- End wall of a TV cabinet, 395 mm high and 400 deep when edged with 1 mm strip on the front, top and bottom edges. One stands at the left and one at the right: 4,000 a year.
- Heights are from mid-height, depths from the front.
- The 15 mm top and bottom panels butt against its inner face, flush with its ends. Their ends have 6 mm holes, 20 deep, at depths 50, 210 and 338, in mid-thickness.
- A 4 mm back, front face at 388, reaches 6.5 mm into it.
- Two hinge plates sit at heights ±120. Each has four 4 mm wood screws, 16 mm above and below its centre, at depths 55 and 75, reaching 12 mm in.
- Shelf pins 5 mm across and 7 long go in at depths 72 and 352, at heights −32, 0 and 32.
- A television foot near the end puts 250 N on it through the top.
- The outer face is in full view.

Every neighbour sits symmetrically about mid-height, so one piece serves both ends when it is turned over. That halves the programs and the stock.

It is 15 mm beech-veneered MDF, 393 x 399 mm before edging. The deepest screws and dowels need 12 mm, which leaves 3 mm behind them, so the outer face stays whole. All holes and the groove are on the inner face and are routed in one setting.

Three 6 mm dowels join each panel. Under 250 N they see 250 / (3 x 28 mm²) = 3 MPa in shear. The holes lie 7.5 mm from the finished ends, in line with the middle of the top and bottom.

The groove for the back is 4.4 wide and 7 deep. It runs out at both ends, which saves stopping the cutter, and the end edging covers it. Pin holes are 8 deep, 1 mm more than the pin.

CAD program (CadQuery, mm):

```python
"""Side, lying flat with its inner face up: x is height from mid-height, y is depth from the edged front."""

import cadquery as cq

BOTH = (-1, 1)
FROM_FRONT = (True, False, False)
DEPTH = 400
CASE_H = 395
BOARD = 15  # MDF, bought with 0.5 beech veneer on both faces, and listed as MDF
LIPPING = 1
BACK_Y = 388
BACK_GROOVE_W = 4.4
BACK_GROOVE_DEPTH = 7
DOWEL_D = 6
DOWEL_YS = (50, 210, 338)
DOWEL_FACE_DEPTH = 12
SYSTEM_PITCH = 32
PIN_D, PIN_DEPTH, PIN_YS = 5, 8, (72, 352)
PILOT_D = 2.8
PILOT_DEPTH = 12
FACING_T = 3
DOOR_T = BOARD + FACING_T
HINGE_ZS = (-120, 120)
PLATE_Y = 37 + DOOR_T
PLATE_ROW_PITCH = 20
PLATE_SCREWS = [(PLATE_Y + row * PLATE_ROW_PITCH, side * SYSTEM_PITCH / 2) for row in (0, 1) for side in BOTH]
CORNER_DOWELS = [(end * (CASE_H - BOARD) / 2, y) for end in BOTH for y in DOWEL_YS]
PIN_HOLES = [(step * SYSTEM_PITCH, y) for y in PIN_YS for step in (-1, 0, 1)]
PLATE_PILOTS = [(z + dz, y) for z in HINGE_ZS for y, dz in PLATE_SCREWS]


def bore(piece, points, z, diameter, depth):
    """Holes into the face at height z of the piece being built."""
    face = cq.Workplane("XY", origin=(0, 0, z))
    return piece.copyWorkplane(face).pushPoints(points).hole(diameter, depth)


def case_panel(length):
    """An outer panel, with the groove for the back."""
    groove = cq.Workplane("XY", origin=(0, BACK_Y, BOARD - BACK_GROOVE_DEPTH)).box(
        length, BACK_GROOVE_W, BACK_GROOVE_DEPTH, centered=FROM_FRONT
    )
    return (
        cq.Workplane("XY", origin=(0, LIPPING, 0))
        .box(length, DEPTH - LIPPING, BOARD, centered=FROM_FRONT)
        .cut(groove)
    )


side = case_panel(CASE_H - 2 * LIPPING)
side = bore(side, CORNER_DOWELS, BOARD, DOWEL_D, DOWEL_FACE_DEPTH)
side = bore(side, PIN_HOLES, BOARD, PIN_D, PIN_DEPTH)
side = bore(side, PLATE_PILOTS, BOARD, PILOT_D, PILOT_DEPTH)

result = side
```
